Arm for a rope-climbing toy, 200,000 a year, the same piece left and right. A crank pin carries it, and its lower part slides and rocks on a fixed bar. A child fits it by hand. Datum: pin axis, y toward the hand, depth outward from the crank's shoulder.

- Crank pin: split, 5.8 mm, barbs 6.8 mm across with undersides at depth 6.8.
- Bar: 7.5 mm round from depth 0.1 to 10.0, 30.5 to 52.9 mm below the pin as the crank turns. Outside it is a fixed head, 10.3 mm round with flats 7.6 apart, which the arm must pass when turned crosswise. It must also be able to tip on the bar.
- Hand: a hollow cuff, 13 mm wide inside up to y 21.5 and to depth 7.6, its hem at y 7.8 walled but for a mouth 11.3 mm wide, open up to depth 5.25. In the cuff are a 2.8 mm pin at y 14.8, reaching in to depth 5.4, and two hooks, 6.5 mm apart at their noses, catching at depth 2.0 from y 11.3 to 17.8.

A blocked arm sees 4.5 N at the pin and 2.8 N at the bar.

Pin, bar and hand set three features in line, so the arm is one ABS moulding: a 1.8 mm face with rims and hub behind it, 8.4 mm deep in all. On the 9.9 mm bar that leaves 1.5 mm for tipping.

The slot is 7.8 mm wide: 0.3 mm over the bar, and 0.2 mm over the head's flats, so the head passes when the arm is crosswise. The lower end's centre is 54 mm below the pin, 1.1 mm beyond the bar's lowest place. A rim 1.4 mm thick gives the slot its sliding depth.

The hub has a 6.1 mm bore and a catch face 0.1 mm under the barbs, in a recess open to the outside.

At the top, a tongue fills the cuff. Its ledge is 7.4 mm wide, so each hook catches 0.45 mm of it, and a spigot with a 3.0 mm bore takes the hand's pin. All of it draws straight, so the mould needs no slides.

The part in FreeCAD (millimetres):

```python
"""Arm, about the crank pin's axis, y toward the hand. z is the brief's depth plus 22.4: the crank's shoulder is at z 22.4."""

import math

import FreeCAD as App
import Part
from FreeCAD import Vector

WALL = 1.5
RIB = 1.2
FINE_DRAFT = 0.6  # degrees, on ribs, bores and fits
PLAY = 0.1  # a side, between mouldings
LATCH = 0.1  # under a barb; each snapped piece can be pushed a little further, so that the barb springs home
CRANKPIN_D = 5.8
CRANKPIN_HEAD = 6.8
CRANKPIN_BARB = 29.2
ARM_FACE, ARM_BACK, ARM_T, ARM_W = 31, 22.6, 1.8, 16
SLOT_W, SLOT_TOP, SLOT_BOTTOM, SLOT_RIM, ARM_HUB = 7.8, -11.4, -54, 1.4, 10.8
SHOULDER_TOP, SHOULDER_LOW, SHOULDER_DIP = (11.3, 8.2), (12.4, -3.8), 1.8
TONGUE_FACE, TONGUE_BASE, TONGUE_NECK, TONGUE_HEAD = 27.6, (5.5, 10.8), (2.9, 18.2), (5.9, 21.4)  # (half width, top)
TONGUE_LEDGE, LEDGE_BACK, SPIGOT_Y, SPIGOT_D, SPIGOT_BORE, SPIGOT_END = 3.7, 24.5, 14.8, 5, 3, 29.9
UP = Vector(0, 0, 1)


def side(a, b, bow, left):
    """The edge from a to b, moved to its left: (point, direction, 0) for a line, (centre, chord direction, radius) for an arc."""
    along = (b - a).normalize()
    normal = UP.cross(along)
    if not bow:
        return a + normal * left, along, 0
    radius = ((b - a).Length ** 2 / 4 + bow ** 2) / (2 * bow)  # negative if the arc bends to the right
    return (a + b) * 0.5 + normal * (bow - radius), along, radius + left


def foot(point, edge):
    """The nearest point on an edge."""
    origin, along, radius = edge
    if radius:
        return origin + (point - origin).normalize() * abs(radius)
    return origin + along * (point - origin).dot(along)


def crossing(first, second, near):
    """Where two lines, or a line and an arc, meet."""
    if first[2]:
        first, second = second, first
    origin, along, _ = first
    other, direction, radius = second
    if not radius:
        return origin + along * ((other - origin).cross(direction).z / along.cross(direction).z)
    middle = foot(other, first)
    half = math.sqrt(max(0, radius ** 2 - (middle - other).Length ** 2))
    return min((middle + along * half, middle - along * half), key=lambda p: (p - near).Length)


def profile(corners, inset=0):
    """A closed outline. A corner is (x, y, radius, bow); bow bends the edge to the next corner to its left.
    inset moves all edges inward."""
    corners = [(*c, 0, 0)[:4] for c in corners]
    points = [Vector(c[0], c[1], 0) for c in corners]
    following = points[1:] + points[:1]
    inward = math.copysign(inset, sum(a.cross(b).z for a, b in zip(points, following)))

    def moved(k, left):
        return side(points[k], following[k], corners[k][3], left)

    joints = []
    for k, (_, _, radius, _) in enumerate(corners):
        before, after = moved(k - 1, inward), moved(k, inward)
        if radius:
            turn = math.copysign(radius, before[1].cross(after[1]).z)
            centre = crossing(moved(k - 1, turn), moved(k, turn), points[k])
            p, q = foot(centre, before), foot(centre, after)
            middle = centre + ((p + q) * 0.5 - centre).normalize() * (p - centre).Length
        else:
            p = q = middle = crossing(before, after, points[k])
        joints.append((p, middle, q))

    edges = []
    for k, (p, middle, q) in enumerate(joints):
        if corners[k][2]:
            edges.append(Part.Arc(p, middle, q).toShape())
        end = joints[(k + 1) % len(joints)][0]
        origin, along, radius = moved(k, inward)
        if radius:
            edges.append(Part.Arc(q, origin + UP.cross(along) * radius, end).toShape())
        else:
            edges.append(Part.LineSegment(q, end).toShape())
    return Part.Wire(edges)


def both_sides(*corners):
    """The corners of an outline that is symmetric about x = 0, from its corners on the right."""
    return [*corners, *[(-x, *rest) for x, *rest in reversed(corners)]]


def rect(x0, x1, y0, y1):
    return [(x0, y0), (x1, y0), (x1, y1), (x0, y1)]


def narrowing(start, end):
    """What the draft takes off each side between two heights."""
    return abs(end - start) * math.tan(math.radians(FINE_DRAFT))


def prism(corners, start, end):
    """The outline extruded from start to end, narrowing by the draft."""
    near = profile(corners).translated(Vector(0, 0, start))
    far = profile(corners, narrowing(start, end)).translated(Vector(0, 0, end))
    return Part.makeLoft([near, far], True, True)


def turned(*corners):
    """A solid of revolution about z, from its corners (radius, z)."""
    points = [Vector(r, 0, z) for r, z in corners]
    return Part.Face(Part.makePolygon(points + points[:1])).revolve(Vector(0, 0, 0), UP, 360)


def tongue_outline(by=0):
    (base, y0), (neck, y1), (head, y2) = TONGUE_BASE, TONGUE_NECK, TONGUE_HEAD
    return both_sides((base - by, SHOULDER_TOP[1] - 3 + 1.4 * by), (base - by, y0 - by, 0.8 - by / 2), (neck - by, y0 - by),
                      (neck - by, y1 + by), (head - by, y1 + by, 0.8 - by / 2), (head - by, y2 - by, 1.4 - by))


def shoulder_outline():
    (x0, y0), (x1, y1) = SHOULDER_TOP, SHOULDER_LOW
    return [(-x1, y1, 1), (-x0, y0, 0.8, -SHOULDER_DIP), (x0, y0, 0.8), (x1, y1, 1), (ARM_W / 2, y1 - 2.6, 2.5),
            (ARM_W / 2, SLOT_BOTTOM, 0, ARM_W / 2), (-ARM_W / 2, SLOT_BOTTOM), (-ARM_W / 2, y1 - 2.6, 2.5)]


def slot(low_r, high_r, low, high):
    """A slot with drafted sides, from its end radii at two heights."""
    top = Part.makeCone(low_r, high_r, high - low, Vector(0, SLOT_TOP, low), UP, 180)
    bottom = Part.makeCone(low_r, high_r, high - low, Vector(0, SLOT_BOTTOM, low), UP, 180)
    bottom = bottom.rotated(Vector(0, SLOT_BOTTOM, 0), UP, 180)
    section = [Vector(x, SLOT_BOTTOM, z) for x, z in ((-low_r, low), (low_r, low), (high_r, high), (-high_r, high))]
    middle = Part.Face(Part.makePolygon(section + section[:1])).extrude(Vector(0, SLOT_TOP - SLOT_BOTTOM, 0))
    return middle.multiFuse([top, bottom]).removeSplitter()


(x0, y0), (x1, y1), flange = SHOULDER_TOP, SHOULDER_LOW, ARM_FACE - ARM_T
arm = Part.Face(profile(shoulder_outline())).extrude(Vector(0, 0, ARM_T)).translated(Vector(0, 0, flange))
arm = arm.makeFillet(0.5, [e for e in arm.Edges if e.BoundBox.ZMin > ARM_FACE - 0.1])

# Shoulder walls and the hub for the crank pin
wall_end = (x1 - (x1 - ARM_W / 2) * 0.6 / 2.6, y1 - 0.6)
walls = [(-wall_end[0], wall_end[1]), *shoulder_outline()[:4], wall_end]
arm = arm.fuse(prism(walls, flange, ARM_BACK))
low, high = (x1 - WALL + 0.2, y1 - 2), (x0 - WALL, y0 - WALL - 0.4)
inside = [(-low[0], low[1]), (-high[0], high[1], 0.4, 0.4 - SHOULDER_DIP), (*high, 0.4), low]
arm = arm.cut(prism(inside, ARM_BACK, flange))
slim = narrowing(flange, ARM_BACK)
hub = Part.makeCone(ARM_HUB / 2 - slim, ARM_HUB / 2, flange - ARM_BACK, Vector(0, 0, ARM_BACK))
arm = arm.fuse(hub.rotated(Vector(0, 0, 0), UP, 90))

# The rimmed slot, which slides on the crossbar
rim = SLOT_W / 2 + SLOT_RIM
arm = arm.fuse(slot(rim - slim, rim, ARM_BACK, flange))
for x in (-SLOT_W / 2, SLOT_W / 2 - RIB):
    tie = rect(x, x + RIB, SLOT_TOP, -CRANKPIN_D / 2)
    arm = arm.fuse(prism(tie, flange, ARM_BACK))  # from the rim to the hub
arm = arm.cut(slot(SLOT_W / 2, SLOT_W / 2 + narrowing(ARM_BACK, ARM_FACE), ARM_BACK, ARM_FACE))

# Tongue for the hand: a ledge for its hooks and a spigot for its pin
arm = arm.fuse(prism(tongue_outline(), TONGUE_FACE, ARM_BACK))
ledge = rect(-TONGUE_LEDGE, TONGUE_LEDGE, TONGUE_BASE[1] - 0.5, TONGUE_NECK[1] + 0.5)
arm = arm.fuse(prism(ledge, TONGUE_FACE, LEDGE_BACK))
arm = arm.cut(prism(tongue_outline(RIB), ARM_BACK, TONGUE_FACE - RIB))
foot_of_spigot, spigot_h = Vector(0, SPIGOT_Y, TONGUE_FACE), SPIGOT_END - TONGUE_FACE
spigot = Part.makeCylinder(SPIGOT_D / 2, spigot_h, foot_of_spigot)
arm = arm.fuse(spigot.cut(Part.makeCylinder(SPIGOT_BORE / 2, spigot_h, foot_of_spigot)))
bore, seat, recess = CRANKPIN_D / 2 + 1.5 * PLAY, CRANKPIN_BARB - LATCH, CRANKPIN_HEAD / 2 + 0.4
arm = arm.cut(turned((0, ARM_BACK), (bore + 0.5, ARM_BACK), (bore, ARM_BACK + 0.8), (bore, seat), (recess, seat), (recess, ARM_FACE), (0, ARM_FACE)))

result = arm.removeSplitter()
Part.show(result)
```
